A belt and two pulleys run on the outside of a robot's shoulder, where trainees could put their fingers. Design the cover for them.

It closes a cheek whose flat rim has two round lobes, R59 at the shoulder axis and R52 at 120 mm along the belt, joined by hollow flanks of R110. The cheek has M3 threads, 6 mm deep, at 0, ±53 and at 120, ±46. Measured outward from the rim, the pulleys, up to Ø49, reach 12.7 mm, the gear's shaft at 0 reaches 13 mm, and the motor's shaft at 120 reaches 15 mm.

The cover sees knocks and wiping down, indoors. It comes off with a hex key whenever the belt is set. 300 a year.

At 300 a year of a curved shell that shows, ABS injection moulded in its final colour is the choice; it needs no painting.

The rim follows the cheek's two lobes. From a 1.6 mm upright land the wall leans in by 8 mm over the height, which frees it from the mould and still clears the pulleys. The skin is 2.5 mm.

The height comes from the motor shaft, 15 mm out. The cover is 19 mm deep, and a round step in its face lowers it by 0.7 mm there, so the inside lies at 19 − 2.5 − 0.7 = 15.8 mm and clears the shaft by 0.8 mm.

The four screws sit at the bottom of 6.4 mm pockets on 3 mm of plastic. An M3 × 8 then goes 5 mm into the 6 mm of thread, so it clamps before it reaches the end, and its head lies below the surface. The pockets taper by 2° a side.

The model, in build123d:

```python
"""Left shoulder cover."""

import math
from functools import cache
from types import SimpleNamespace as Sizes
from build123d import *

UPPER_ARM = 260
DRAFT = math.tan(math.radians(1.1))  # sand castings
CLEAR = {2: 2.4, 3: 3.4, 4: 4.5, 5: 5.5}
BELT = {1: Sizes(teeth=48, span=49.5, wide=9), 2: Sizes(teeth=48, span=120, wide=9), 3: Sizes(teeth=40, span=147, wide=9),
        4: Sizes(teeth=32, span=49.5, wide=6), 5: Sizes(teeth=24, span=114, wide=6)}
SHOULDER_LOBES, SHOULDER_FLANKS = [(0, 59), (BELT[2].span, 52)], [110]
TABLE_COVER = (120, 112, 16)
ARM_MOTOR = UPPER_ARM - BELT[3].span
ARM_LOBES, ARM_FLANKS = [(0, 59), (ARM_MOTOR + 2, 52), (UPPER_ARM, 50)], [145, 400]
ELBOW_SIDE = 46
ELBOW_TOP = 46
ELBOW_UNDER = 78
ELBOW_COVER = 30
ELBOW_COVER_SCREWS = [(y, z) for y in (-37.5, 37.5) for z in (-69.5, 37.5)]
FORE_LOBES, FORE_FLANKS = [(0, 39), (131, 41)], [-780]
FORE_COVER_SCREWS = [(x, z) for x in (20, 128) for z in (-35, 35)]
WRIST_COVER = (74, 66, 23)
COVER_WALL, COVER_LAND, COVER_SEAT, COVER_POCKET, COVER_INSET, MOULD_DRAFT = 2.5, 1.6, 3, 6.4, 6, math.tan(math.radians(2))
SHOULDER_COVER, ARM_COVER, FORE_COVER = (19, 8), (19, 13), (11, 4)  # depth, and how far the wall leans in
SHOULDER_CREASE, ARM_CREASE, FORE_SCALLOPS = [(178, -104, 166)], [(15, -47, 85)], [(97, 149, 125), (97, -149, 125)]


def top(z):
    return Plane.XY.offset(z), Vector(0, 0, 1)


def on(side, points, lift=0):
    """Places on a side, with their Z out of the metal."""
    plane, out = side
    return [Plane(plane.from_local_coords(p) + out * lift, plane.x_dir, out).location for p in points]


def polar(radius, angle, centre=(0, 0)):
    return centre[0] + radius * math.cos(math.radians(angle)), centre[1] + radius * math.sin(math.radians(angle))


def corners(wide, high, centre=(0, 0)):
    return [(centre[0] + u * wide / 2, centre[1] + v * high / 2) for u in (-1, 1) for v in (-1, 1)]


SHOULDER_SCREWS = [(u, s * (r - COVER_INSET)) for u, r in SHOULDER_LOBES for s in (1, -1)]
ARM_SCREWS = [(u, s * (r - COVER_INSET)) for u, r in ARM_LOBES[1:] for s in (1, -1)]
TABLE_COVER_SCREWS = corners(TABLE_COVER[0] - 14, TABLE_COVER[1] - 14)
WRIST_COVER_SCREWS = corners(WRIST_COVER[0] - 17, WRIST_COVER[1] - 17)


def lobes(circles, flanks, grow=0):
    """Round lobes (x, radius) in a row, joined by tangent arcs: a positive flank radius is a waist, a negative one a belly."""
    arcs = []
    for (x0, r0), (x1, r1), flank in zip(circles, circles[1:], flanks):
        a, b, span = abs(flank + r0), abs(flank + r1), x1 - x0
        along = (a * a - b * b + span * span) / (2 * span)
        centre = Vector(x0 + along, math.copysign(math.sqrt(a * a - along * along), flank))
        ends = [Vector(x, 0) + (centre - Vector(x, 0)).normalized() * math.copysign(r + grow, flank) for x, r in ((x0, r0), (x1, r1))]
        arcs.append((ends[0], centre + ((ends[0] + ends[1]) / 2 - centre).normalized() * abs(flank - grow), ends[1]))
    joints = [(a[2], Vector(x, 0) + ((a[2] + b[0]) / 2 - Vector(x, 0)).normalized() * (r + grow), b[0]) for a, b, (x, r) in zip(arcs, arcs[1:], circles[1:])]
    flip = lambda p: Vector(p.X, -p.Y)
    with BuildSketch() as outline:
        with BuildLine():
            for arc in arcs + joints:
                ThreePointArc(*arc)
                ThreePointArc(*map(flip, arc))
            ThreePointArc(arcs[0][0], (circles[0][0] - circles[0][1] - grow, 0), flip(arcs[0][0]))
            ThreePointArc(arcs[-1][2], (circles[-1][0] + circles[-1][1] + grow, 0), flip(arcs[-1][2]))
        make_face()
    return outline.face()


def rounded(points, radius, grow=0):
    """A polygon, counter-clockwise, with its sides moved out by grow and its corners rounded (one radius, or one for each)."""
    radii = radius if isinstance(radius, (list, tuple)) else [radius] * len(points)
    points, bends = [Vector(p) for p in points], []
    for a, b, c, r in zip(points[-1:] + points, points, points[1:] + points[:1], radii):
        u, v = (b - a).normalized(), (c - b).normalized()
        turn = math.atan2(u.cross(v).Z, u.dot(v))
        out = Vector(u.Y + v.Y, -u.X - v.X).normalized()
        b, r = b + out * (grow / math.cos(turn / 2)), r + grow * math.copysign(1, turn)
        reach = r * abs(math.tan(turn / 2))
        bends.append((b - u * reach, b - out * math.copysign(r / math.cos(turn / 2) - r, turn), b + v * reach))
    with BuildSketch() as outline:
        with BuildLine():
            for bend, after in zip(bends, bends[1:] + bends[:1]):
                ThreePointArc(*bend)
                Line(bend[2], after[0])
        make_face()
    return outline.face()


def box(x0, x1, y0, y1, radius, grow=0):
    return rounded([(x0, y0), (x1, y0), (x1, y1), (x0, y1)], radius, grow)


def centred(wide, high, radius, grow=0, centre=(0, 0)):
    return box(centre[0] - wide / 2, centre[0] + wide / 2, centre[1] - high / 2, centre[1] + high / 2, radius, grow)


def slot(wide, long, centre, angle=0):
    with BuildSketch() as outline:
        with Locations(centre):
            SlotOverall(long, wide, rotation=angle)
    return outline.face()


def shoulder_outline(grow=0):
    return lobes(SHOULDER_LOBES, SHOULDER_FLANKS, grow)


def fore_outline(grow=0):
    return lobes(FORE_LOBES, FORE_FLANKS, grow)


def drafted(side, outline, start, end, parting, grow=0, draft=DRAFT):
    """A prism from one level of a side to another. outline(grow) is its section at the parting, from which it narrows both ways."""
    levels = sorted({start, end} | ({parting} if min(start, end) < parting < max(start, end) else set()))
    return Solid.make_loft([(side(h)[0] * outline(grow - draft * abs(h - parting))).outer_wire() for h in levels], ruled=True)


def softened(solid, side, radius):
    """The solid with the edges of its face on that side rounded."""
    plane = side[0]
    return solid.fillet(radius, [e for e in solid.edges() if all(abs(plane.to_local_coords(e @ t).Z) < 1e-4 for t in (0, 0.5, 1))])


def turned(profile):
    """A solid about Z from its (radius, z) outline."""
    return Solid.revolve(Face(Wire.make_polygon([(r, 0, z) for r, z in profile])), 360, Axis.Z)


def holes(side, points, profile):
    add([place * turned([(0, 0), *profile]) for place in on(side, points)], mode=Mode.SUBTRACT)


def arm_cover_outline(grow=0):
    return lobes([(u - ARM_MOTOR, r) for u, r in ARM_LOBES[1:]], ARM_FLANKS[1:], grow)


NOTCHED = ("turntable", "elbow")
ARM_COVER_SCREWS = [(u - ARM_MOTOR, v) for u, v in ARM_SCREWS]
COVERS = {  # outline, (depth, lean), screws, round steps in the face, their depth
    "left shoulder": (shoulder_outline, SHOULDER_COVER, SHOULDER_SCREWS, SHOULDER_CREASE, 0.7),
    "right shoulder": (shoulder_outline, SHOULDER_COVER, SHOULDER_SCREWS, [], 0),
    "left upper arm": (arm_cover_outline, ARM_COVER, ARM_COVER_SCREWS, ARM_CREASE, 0.5),
    "right upper arm": (arm_cover_outline, ARM_COVER, ARM_COVER_SCREWS, [], 0),
    "forearm": (fore_outline, FORE_COVER, FORE_COVER_SCREWS, FORE_SCALLOPS, 1),
    "turntable": (lambda g: centred(*TABLE_COVER[:2], 9, g), (TABLE_COVER[2], 2), TABLE_COVER_SCREWS, [], 0),
    "elbow": (lambda g: box(1 - ELBOW_SIDE, ELBOW_SIDE - 1, 1 - ELBOW_UNDER, ELBOW_TOP - 1, 12, g), (ELBOW_COVER, 6), ELBOW_COVER_SCREWS, [], 0),
    "wrist": (lambda g: centred(*WRIST_COVER[:2], 9, g), (WRIST_COVER[2], 2), WRIST_COVER_SCREWS, [], 0)}


def dome(outline, depth, lean, wall=0):
    """Rises from an upright land at the rim, and leans in from there. wall: how far it lies inside the cover's skin."""
    slope = lean / (depth - COVER_LAND)
    inset = wall * math.hypot(1, slope)
    rows = [(0, inset), (COVER_LAND, inset + MOULD_DRAFT * COVER_LAND), (depth - wall, inset + lean - slope * wall)]
    return softened(Solid.make_loft([(Pos(0, 0, z) * outline(-g)).outer_wire() for z, g in rows], ruled=True), top(depth - wall), 1.2 if wall else 3)


def step_in(x, y, r, level, step):
    return Pos(x, y) * turned([(0, level - step), (r - step, level - step), (r + step, level + step), (0, level + step)])


def notches(screws, r, low, high):
    """Screw pockets that run out to a cover's corners."""
    ways = [math.degrees(math.atan2(math.copysign(1, y), math.copysign(1, x))) for x, y in screws]
    return [drafted(top, lambda g: slot(2 * (r + g), 2 * (r + g) + 20, polar(10, way, p), way), low, high, low, 0, -MOULD_DRAFT) for p, way in zip(screws, ways)]


@cache
def cover_skin(name):
    """A cover as a solid lump, with its steps and screw pockets."""
    outline, (depth, lean), screws, steps, step = COVERS[name]
    with BuildPart() as skin:
        add(dome(outline, depth, lean))
        for x, y, r in steps:
            add(step_in(x, y, r, depth, step), mode=Mode.SUBTRACT)
        r, hole = COVER_POCKET / 2, CLEAR[3] / 2
        holes(top(0), screws, [(hole, 0), (hole + MOULD_DRAFT * COVER_SEAT, COVER_SEAT), (r, COVER_SEAT), (r + MOULD_DRAFT * depth, depth + COVER_SEAT), (0, depth + COVER_SEAT)])
        if name in NOTCHED:
            add(notches(screws, r + 0.2, COVER_SEAT, depth + 1), mode=Mode.SUBTRACT)
    return skin.part


@cache
def cover_room(name):
    outline, (depth, lean), screws, steps, step = COVERS[name]
    r = COVER_POCKET / 2 + 1.8
    with BuildPart() as room:
        add(dome(outline, depth, lean, COVER_WALL))
        for x, y, radius in steps:
            add(step_in(x, y, radius + 1, depth - COVER_WALL, step), mode=Mode.SUBTRACT)
        if name in NOTCHED:
            add(notches(screws, r + 0.2, 0, depth), mode=Mode.SUBTRACT)
        else:
            holes(top(0), screws, [(r, 0), (r + MOULD_DRAFT * depth, depth), (0, depth)])
    return room.part


name = "left shoulder"

with BuildPart() as shell:
    add(cover_skin(name))
    add(cover_room(name), mode=Mode.SUBTRACT)

result = shell.part
```
